Two servos, one at each side, slide a robot's gripping jaw through racks. We need the pinion that goes on each servo, two a year. The rack has module 1.5, a 20 degree pressure angle and a 10 mm face, and must travel 60 mm. The servo turns 270 degrees and stalls at 1.65 N m, and the jaw wants at least 100 N from each side. The servo can be mounted at whatever distance from the rack suits. Its horn is 20 mm across and 4 mm thick, with two M3 threads 7 mm either side of the axis; the servo's case begins 6.6 mm below the horn's face. There is no oil, and dust from foam mats gets in.

Travel sets the lower limit: 60 mm within 270 degrees needs at least 17 teeth. Force sets the upper one, since 1.65 N m gives 100 N at 22 teeth. I take 20: a 30 mm pitch circle, 229 degrees of turn and 110 N.

To keep the gear close to the servo, the horn sits inside it. A 20.3 mm pocket leaves 3 mm of rim under the tooth roots. With 17 teeth only 0.7 mm would remain. A 4 mm web lies on the horn's face and takes its two screws, and the rim reaches down 6 mm, clear of the case.

Sintered PA12 runs dry and needs no gear cutter. At stall the tooth root sees 110 / (10 x 1.5 x 0.32) = 23 MPa, about half the material's strength.

The model, in FreeCAD:

```python
"""Rack pinion. It seats on the horn at z = 0."""

import math
import FreeCAD as App
import Part
from FreeCAD import Vector


def polar(centre, radius, angle):
    return Vector(centre[0] + radius * math.cos(math.radians(angle)), centre[1] + radius * math.sin(math.radians(angle)), 0)


CLEAR = {3: 3.4, 4: 4.5, 5: 5.5, 2.9: 3.4, 3.5: 4}  # clearance holes
HORN_D = 20
HORN_HOLES = [(7, 0), (-7, 0)]
BACKLASH = 0.1  # of the module, on each gear
RACK_M = 1.5
RACK_PINION = 20
RACK_W = 10
PINION_WEB = 4  # the horn lies in the pinion


def rod(d, start, way, length):
    """A cylinder that runs from start along way."""
    return Part.makeCylinder(d / 2, length, Vector(*start), way)


def gear_outline(module, teeth):
    """Involute teeth of 20 degrees, the first on +x."""
    pitch, pressure = module * teeth / 2, math.radians(20)
    base, tip, root = pitch * math.cos(pressure), pitch + module, pitch - 1.25 * module
    involute = lambda a: math.tan(a) - a
    half = lambda r: math.degrees((math.pi / 2 - BACKLASH) / teeth + involute(pressure) - involute(math.acos(min(base / r, 1))))
    low, edges = max(base, root), []
    for k in range(teeth):
        at = lambda r, side, tooth=k: polar((0, 0), r, 360 * tooth / teeth + side * half(r))
        if low > root:
            edges.append(Part.LineSegment(at(root, -1), at(low, -1)).toShape())
        edges.append(Part.Arc(at(low, -1), at(pitch, -1), at(tip, -1)).toShape())
        edges.append(Part.Arc(at(tip, -1), at(tip, 0), at(tip, 1)).toShape())
        edges.append(Part.Arc(at(tip, 1), at(pitch, 1), at(low, 1)).toShape())
        if low > root:
            edges.append(Part.LineSegment(at(low, 1), at(root, 1)).toShape())
        edges.append(Part.LineSegment(at(root, 1), at(root, -1, (k + 1) % teeth)).toShape())
    return Part.Face(Part.Wire(edges))


up = Vector(0, 0, 1)
bottom = PINION_WEB - RACK_W

outline = gear_outline(RACK_M, RACK_PINION)
outline.translate(Vector(0, 0, bottom))
pinion = outline.extrude(up * RACK_W)
pinion = pinion.cut(rod(HORN_D + 0.3, (0, 0, 0), -up, RACK_W))
for x, y in HORN_HOLES:
    pinion = pinion.cut(rod(CLEAR[3], (x, y, bottom), up, RACK_W))
pinion = pinion.cut(rod(5, (0, 0, bottom), up, RACK_W))

result = pinion
Part.show(result)
```
